This is the top of a drone motor's spinning shell. It ties magnet ring, shaft and propeller together. We need 2,400 a year.

Datum: the top face of the upper bearing, on the axis.

- Its inner ring is 12 x 15.8 mm and turns with the part; the fixed housing round it reaches 32 mm across at the same height.
- The 12 mm shaft is pressed in from above and has a 16 mm head.
- The magnet ring, 85 mm inside and 88 outside, ends 4 mm up and is bonded on.
- The windings reach 1.5 mm up, between radii 28.5 and 37.5.
- The propeller hub sits flat, 13 mm up, on four M4 screws on a 31 mm circle, which reach 8 mm in.

Lift is 150 N and torque up to 7 N m, at up to 4,200 rpm. The windings need moving air, in dust and spray.

Bore, hub face and magnet seat must run true to each other, so the part is turned from 6061-T6 and only its vents and threads are milled.

The middle is a disc 40 mm across and 9 mm thick, enough for the 8 mm of M4 thread. A boss 15.6 mm across goes down to the bearing and touches only the inner ring. It makes the bore 13 mm long, and the bore is 11.98 mm for a press fit. Lift pulls the cap up against the shaft's head, so the press fit does not carry it alone.

Outside the disc, 2.5 mm of web is enough and leaves room over the windings. A collar 4 mm deep centres the magnet ring. At 7 N m its bond sees only about 0.15 MPa.

Ten slots, 3.5 mm high, are cut through the rim just under the web. As the bell turns, it throws air out there and draws more past the windings.

The model, in CadQuery:

```python
"""Bell cap. The brief's datum, the top face of the upper bearing, is at z = 73 (COLUMN_TOP); z points up."""

import cadquery as cq

BEARING, COLUMN_TOP = (12, 24, 6), 73  # 6901
BELL_D = 88
BELL_SEAM = 77
BELL_TOP = 86
YOKE_BORE = 85
VENTS, VENT_CUTTER, VENT_R, VENT_Z, VENT_H = 10, 32, 55.5, 79, 3.5
HUB_SCREW_R = 15.5

BELL_BORE = BEARING[0] - 0.02
BELL_OUTSIDE = [
    (YOKE_BORE / 2 - 0.52, BELL_SEAM - 4),
    (YOKE_BORE / 2 - 0.02, BELL_SEAM - 3.5),
    (YOKE_BORE / 2 - 0.02, BELL_SEAM),
    (BELL_D / 2, BELL_SEAM),
    (BELL_D / 2, BELL_TOP - 1.2),
    (BELL_D / 2 - 1.2, BELL_TOP),
]
BELL_INSIDE = [
    (BELL_BORE / 2, COLUMN_TOP),
    (7.8, COLUMN_TOP),
    (7.8, BELL_SEAM),
    (20, BELL_SEAM),
    (20, BELL_TOP - 2.5),
    (41, BELL_TOP - 2.5),
    (41, BELL_SEAM - 4),
]

vents = (
    cq.Workplane("XY", origin=(0, 0, VENT_Z))
    .polarArray(VENT_R, 0, 360, VENTS)
    .circle(VENT_CUTTER / 2)
    .extrude(VENT_H)
)

cap = (
    cq.Workplane("XZ")
    .polyline(BELL_OUTSIDE + [(BELL_BORE / 2 + 0.5, BELL_TOP), (BELL_BORE / 2, BELL_TOP - 0.5)] + BELL_INSIDE)
    .close()
    .revolve(360, (0, 0, 0), (0, 1, 0))
    .cut(vents)
    .faces(">Z")
    .workplane(origin=(0, 0, BELL_TOP))
    .polarArray(HUB_SCREW_R, 45, 360, 4)
    .hole(4)
)

result = cap
```
